A small steel door, 1.5 mm thick, slides forward out of an opening in an instrument's deck. This part is the track under its left edge, and also a rest for the shut flap in front. Datum is the corner where the opening's left side meets the deck's front edge. The deck is 1.5 mm steel, its underside level with the door's. The door's edge runs 1 mm inside the opening, whose rear end is 87 mm back. The flap begins 1 mm ahead of the deck, its underside at the same level, and is flat for 27 mm. Someone may lean on the flap with 50 N. At least 30 mm is free below. Splashes reach it. One per machine, 200 in a year.

Deck, door and flap share one underside level, so a flat bar welded beneath the deck gives both moving parts their seat without a step.

It is 22 mm wide: 12 mm lie under the deck for the weld and 10 mm stand in the opening, so the door bears on 9. It is 115 mm long. At the back it passes the opening by 7 mm and is tied to the deck there too; at the front it sticks out 21 mm under the flap.

That front end sets the thickness. With 50 N at its tip, 50 x 21 = 1,050 N mm on 22 x 3² / 6 = 33 mm³ gives 32 N/mm². At 1.5 mm it would be 127 N/mm², too near the yield of soft DC01. So it is 3 mm DC01, laser cut with 3 mm corners, and powder coated with the deck.

The model, in CadQuery:

```python
"""Door ledge. x runs to the right, y to the rear, and z up from the bar's underside. The brief's datum corner lies at x = -150, y = -166, and the deck's underside at z = 3."""

import cadquery as cq

PLATE = 3.0
SILL_Y = (-187, -146, -72)
SILL_ARM = (140, 162)

ledge = (
    cq.Workplane("XY", origin=(-SILL_ARM[1], SILL_Y[0], 0))
    .box(SILL_ARM[1] - SILL_ARM[0], SILL_Y[2] - SILL_Y[0], PLATE, centered=False)
    .edges("|Z")
    .fillet(3)
)

result = ledge
```
